In a water-driven pool cleaner, a slow shaft on each side leaves the gear case and drives a train of gears to the wheels. This part passes the torque on, and also supports the shaft's outer end.

- Shaft: 6 mm stainless, with a flat 2.2 mm from its axis.
- Bush in the side frame: polyethylene, 9.3 mm bore, 7.8 mm long. Its outer face is the datum.
- Driven gear: 42 teeth, module 1.5, 20° pressure angle, 52.5 mm from the shaft's axis. Its teeth lie 0.5 to 7 mm outside the datum.
- A clip on the shaft sits 8.7 mm outside the datum.
- Ratio from this part to the driven gear: 1.5 to 1.
- Torque 0.94 N m at stall, in either direction; 25 rpm.
- Runs in pool water without grease.
- 120,000 a year.

The ratio and centre distance fix 28 teeth. At stall a tooth carries 0.94 N m / 21 mm = 45 N, and over the 6.5 mm of shared face that's 45/(6.5 × 1.5 × 0.35) = 13 MPa. Acetal stands this, runs wet without grease and moulds accurately, so I injection mould gear and journal in one piece.

The teeth are 8 mm wide. That covers the driven gear with some side play and leaves 0.7 mm of float between bush and clip. A hollow in the outer face leaves a 2.5 mm web and a rim of about 2.6 mm, so the sections cool evenly.

Behind the teeth the hub runs on as a 9 mm journal, 8 mm long. The plastic bush then meets acetal, and the shaft needs no bearing surface of its own there. The D-shaped bore goes through the full 16 mm, which spreads the torque along the flat. A lead-in at the journal's end helps it onto the shaft.

CAD program (CadQuery, mm):

```python
"""Pinion."""

import math
import cadquery as cq

WALL = 2.5


def polar(r, angle):
    return r * math.cos(math.radians(angle)), r * math.sin(math.radians(angle))


JOURNAL_D = 9
MODULE = 1.5
FACE = 8
BACKLASH = 0.17
CROSS_TEETH = 28
SHAFT_D = 6
SHAFT_FLAT = 2.2


def turned(points):
    """A ring or hub about z through the (radius, z) corners."""
    return cq.Workplane("XZ").polyline(points).close().revolve(360, (0, 0, 0), (0, 1, 0))


def involute(teeth, module=MODULE):
    """A spur gear's outline: 20 degree teeth, the first on +x."""
    pitch = module * teeth / 2
    base, root, tip = pitch * math.cos(math.radians(20)), pitch - 1.25 * module, pitch + module

    def half(r):
        roll = [math.tan(a) - a for a in (math.acos(base / pitch), math.acos(min(base / r, 1)))]
        return math.degrees((math.pi - BACKLASH) * module / (4 * pitch) + roll[0] - roll[1])

    low = max(base, root)
    mid = (low + tip) / 2
    gear = cq.Workplane("XY").moveTo(*polar(root, -half(low)))
    for k in range(teeth):
        a = 360 * k / teeth
        gear = (
            gear.lineTo(*polar(low, a - half(low)))
            .threePointArc(polar(mid, a - half(mid)), polar(tip, a - half(tip)))
            .lineTo(*polar(tip, a + half(tip)))
            .threePointArc(polar(mid, a + half(mid)), polar(low, a + half(low)))
            .lineTo(*polar(root, a + half(low)))
            .lineTo(*polar(root, a + 360 / teeth - half(low)))
        )
    return gear.close()


def keyed_bore(z0, z1):
    """A bore for the flat of a shaft, which faces +x, with a lead-in at z0."""
    r, flat = SHAFT_D / 2 + 0.05, SHAFT_FLAT + 0.05
    y = math.sqrt(r**2 - flat**2)
    bore = (
        cq.Workplane("XY", origin=(0, 0, z0))
        .moveTo(flat, -y)
        .lineTo(flat, y)
        .threePointArc((-r, 0), (flat, -y))
        .close()
        .extrude(z1 - z0)
    )
    lead_in = turned([(0, z0), (r + 0.3, z0), (r - 0.2, z0 + 0.5), (0, z0 + 0.5)])
    return bore.union(lead_in)


def make_pinion():
    """It drives a side train, and its hub is the journal of the cross shaft in the frame.
    z = 0 is the inner face of the teeth, nominally 0.5 mm outside the bush's outer face; +z points outward."""
    r, low = JOURNAL_D / 2, -8
    return (
        involute(CROSS_TEETH)
        .extrude(FACE)
        .cut(turned([(5.5, FACE), (5.6, WALL), (16.4, WALL), (16.5, FACE)]))
        .union(turned([(0, low), (r - 0.4, low), (r - 0.04, low + 0.4), (r + 0.04, 0), (0, 0)]))
        .cut(keyed_bore(low, FACE))
    )


result = make_pinion()
```
